This is the lower half of a floor robot's drive gearbox. It lies on a flat, round roof of 23.6 mm radius, its edge rounded by 2 mm. Beyond that edge, the space under the motor is free down to z = -11. Datum: the roof's top, on the axis of a 6.15 mm bore in it; x right, y forward, millimetres. A journal turns in this bore and ends at z = -1.

- Turning shafts: 3 mm at (0, 0), 2 mm at (-5.5, -10.1). Their gears reach 7.6 from the axis.
- Fixed 2 mm pin at (-10.8, -19.8), standing on the roof, with a wheel of radius 5.1.
- The gears on the last two have their undersides at z = 2, with gate marks outside a 4 mm circle.
- Motor, 20 across, 15 over its flats, which lie above and below, 25 long: axis along x at y = -27.3, z = 7, front face at x = -17.8. It has a 6 mm boss in front and a 10 mm one behind. It goes in from above with its worm, which is 7 across and ends 11.4 in front of that face.
- The cover meets the case at z = 7. Screw bosses at (0, 13.4) and (±18.6, -8) end at z = 5.5. All screws are 2.3 x 8 tapping screws, driven from above through 1.5 mm of cover.

The stalled worm pushes its wheel with about 5 N. Greased, unsealed; 200,000 a year.

All shaft positions must come from one part, so bearings, motor cradle and seat are moulded together. Acetal lets the steel shafts run straight in its bores, with 0.15 mm of play and no bushes.

The joint lies at the motor's axis. The cradle is therefore an open half shell, and the motor drops in with its worm already on.

The floor is 1.4 mm thick and rests on the roof. Round the 3 mm shaft a pilot, 0.8 mm deep, enters the roof's bore and centres the case; it also lengthens the bearing to 2.2 mm. Two pads, 4 mm across and 0.5 mm high, carry the other gears, so that their gate marks clear the floor.

Ears 1.5 mm thick fill the height between the bosses and the joint, so the three screws clamp case and cover together. A boss beside the motor takes a fourth screw, and two 2 mm pegs place the cover, whose bearings must line up with these.

The part in CadQuery (millimetres):

```python
"""Gearbox case. The roof's top, the brief's z = 0, is at z = 27 here."""

import math
import cadquery as cq

WALL, THIN, DRAFT, SLIGHT = 1.5, 1.2, 1.0, 0.6
PILOT = 1.85
CLEAR = 2.6
BOSS = 5.0
EAR = 6.4
SHAFT = 2.0
STEM = 3.0
PLAY = 0.15
ROOF_Z = 27
MODULE = 0.5
Z_WHEEL = 18
Z_FIRST = 16
Z_MIDDLE = 28
Z_SECOND = 18
Z_OUTPUT = 28
Z_PULLEY = 22
WORM_D = 6
BOX_WALL = 1.4
BOX_SPLIT = 34
GEAR_ROOM = 8.3
BOX_FLOOR = ROOF_Z + BOX_WALL
THRUST_PAD_D, THRUST_PAD_TOP = 4, BOX_FLOOR + 0.5  # worm wheel and middle gear stand on pads, so that their gates clear the floor
OUTPUT_SPAN, PULLEY_SPAN = MODULE * (Z_SECOND + Z_OUTPUT) / 2, MODULE * Z_PULLEY
WHEEL_SPAN = OUTPUT_SPAN + MODULE * (Z_FIRST + Z_MIDDLE) / 2
TRAIN_ANGLE = math.radians(270) - math.asin(PULLEY_SPAN / 2 / OUTPUT_SPAN)
MIDDLE_AT = (OUTPUT_SPAN * math.cos(TRAIN_ANGLE), OUTPUT_SPAN * math.sin(TRAIN_ANGLE))
WHEEL_AT = (WHEEL_SPAN * math.cos(TRAIN_ANGLE), WHEEL_SPAN * math.sin(TRAIN_ANGLE))
IDLER_AT = (MIDDLE_AT[0] + PULLEY_SPAN, MIDDLE_AT[1])
MOTOR_X, MOTOR_Y = WHEEL_AT[0] - 7, WHEEL_AT[1] - (MODULE * Z_WHEEL + WORM_D) / 2 - 0.05
MOTOR_D = 20
MOTOR_FLATS = 15
MOTOR_L = 25
MOTOR_NOSE = 6
MOTOR_TAIL = 10
BOX_SCREWS, MOTOR_SCREW = [(0, 13.4), (-18.6, -8), (18.6, -8)], (MOTOR_X - 15, MOTOR_Y - 15.2)
BOX_PEGS, PEG_D = [(-10.9, 6), (7, -22.4)], 2
JOURNAL_D = 6


def link(a, b, width):
    """A round-ended ear from a to b, under the split."""
    dx, dy = b[0] - a[0], b[1] - a[1]
    return (
        cq.Workplane("XY", origin=((a[0] + b[0]) / 2, (a[1] + b[1]) / 2, BOX_SPLIT))
        .slot2D(math.hypot(dx, dy) + width, width, math.degrees(math.atan2(dy, dx)))
        .extrude(-WALL)
    )


def disc(d, at, z0, z1, draft=0):
    """A round pin from z0 up or down to z1, narrowing by the draft."""
    return cq.Workplane("XY", origin=(at[0], at[1], z0)).circle(d / 2).extrude(z1 - z0, taper=draft)


def gear_room(bottom, more=0.0):
    return (
        cq.Workplane("XY", origin=(0, 0, BOX_SPLIT))
        .polyline([(0, 0), MIDDLE_AT, IDLER_AT])
        .close()
        .offset2D(GEAR_ROOM + more)
        .extrude(bottom - BOX_SPLIT, taper=DRAFT)
    )


def worm_room(bottom, more=0.0):
    left, right, rear = MOTOR_X + BOX_WALL, WHEEL_AT[0] + 7, MOTOR_Y - 4.4
    front = MIDDLE_AT[1] - 2
    return (
        cq.Workplane("XY", origin=((left + right) / 2, (front + rear) / 2, BOX_SPLIT))
        .rect(right - left - 2, front - rear - 2)
        .offset2D(1 + more)
        .extrude(bottom - BOX_SPLIT, taper=DRAFT)
    )


def motor_room(more=0.0):
    """Half the motor's cradle, below the split."""
    length = MOTOR_L + 0.3 + 2 * more
    middle = (MOTOR_X - MOTOR_L / 2, MOTOR_Y, BOX_SPLIT)
    barrel = cq.Workplane("YZ", origin=middle).circle(MOTOR_D / 2 + 0.05 + more).extrude(length, both=True)
    return (
        cq.Workplane("XY", origin=middle)
        .rect(length, 2 * MOTOR_D)
        .extrude(-(MOTOR_FLATS / 2 + 0.05 + more), taper=SLIGHT)
        .intersect(barrel)
    )


# The walls, ears and motor cradle
case = gear_room(ROOF_Z, BOX_WALL).union(worm_room(ROOF_Z, BOX_WALL)).union(motor_room(THIN))
for x, y in BOX_SCREWS:
    case = case.union(link((x, y), (x * 0.6, y * 0.6 - 2), EAR))
for x, y in BOX_PEGS:
    case = case.union(link((x, y), (x * 0.7, y * 0.7), 4.6))
case = case.union(link(MOTOR_SCREW, (MOTOR_SCREW[0], MOTOR_SCREW[1] + 6), EAR))

case = case.cut(gear_room(BOX_FLOOR)).cut(worm_room(BOX_FLOOR)).cut(motor_room())
nose = cq.Workplane("YZ", origin=(MOTOR_X - 1, MOTOR_Y, BOX_SPLIT)).circle((MOTOR_NOSE + 0.15) / 2).extrude(3)
tail = cq.Workplane("YZ", origin=(MOTOR_X - MOTOR_L - 2, MOTOR_Y, BOX_SPLIT)).circle((MOTOR_TAIL + 0.3) / 2).extrude(3)
case = case.cut(nose).cut(tail)
for at in BOX_SCREWS:
    case = case.cut(disc(CLEAR, at, BOX_SPLIT, BOX_SPLIT - WALL))

case = case.union(disc(JOURNAL_D + PLAY - 0.05, (0, 0), ROOF_Z, ROOF_Z - 0.8))  # pilot in the roof's bore
for x, y in BOX_PEGS:  # pegs that place the cover
    peg = (
        cq.Workplane("XZ", origin=(x, y, BOX_SPLIT))
        .polyline([(0, 0), (PEG_D / 2, 0), (PEG_D / 2, 1.4), (PEG_D / 2 - 0.3, 2), (0, 2)])
        .close()
        .revolve(360, (0, 0, 0), (0, 1, 0))
    )
    case = case.union(peg)

# Cored hole for the motor's tapping screw, with a lead-in
case = (
    case.union(disc(BOSS, MOTOR_SCREW, BOX_SPLIT - WALL, ROOF_Z - 1, SLIGHT))
    .cut(disc(PILOT + 0.08, MOTOR_SCREW, BOX_SPLIT, ROOF_Z - 1, SLIGHT))
    .cut(disc(PILOT + 0.7, MOTOR_SCREW, BOX_SPLIT, BOX_SPLIT - 0.4, 40))
)

case = case.cut(disc(STEM + PLAY, (0, 0), ROOF_Z - 1, BOX_FLOOR))
for at in (MIDDLE_AT, WHEEL_AT):
    case = case.union(disc(THRUST_PAD_D, at, BOX_FLOOR, THRUST_PAD_TOP))
case = case.cut(disc(SHAFT + PLAY, MIDDLE_AT, ROOF_Z - 1, THRUST_PAD_TOP))
case = case.cut(disc(SHAFT + 0.05, WHEEL_AT, ROOF_Z, THRUST_PAD_TOP))  # the gear pin stands on the roof, shut in by the cover

result = case
```
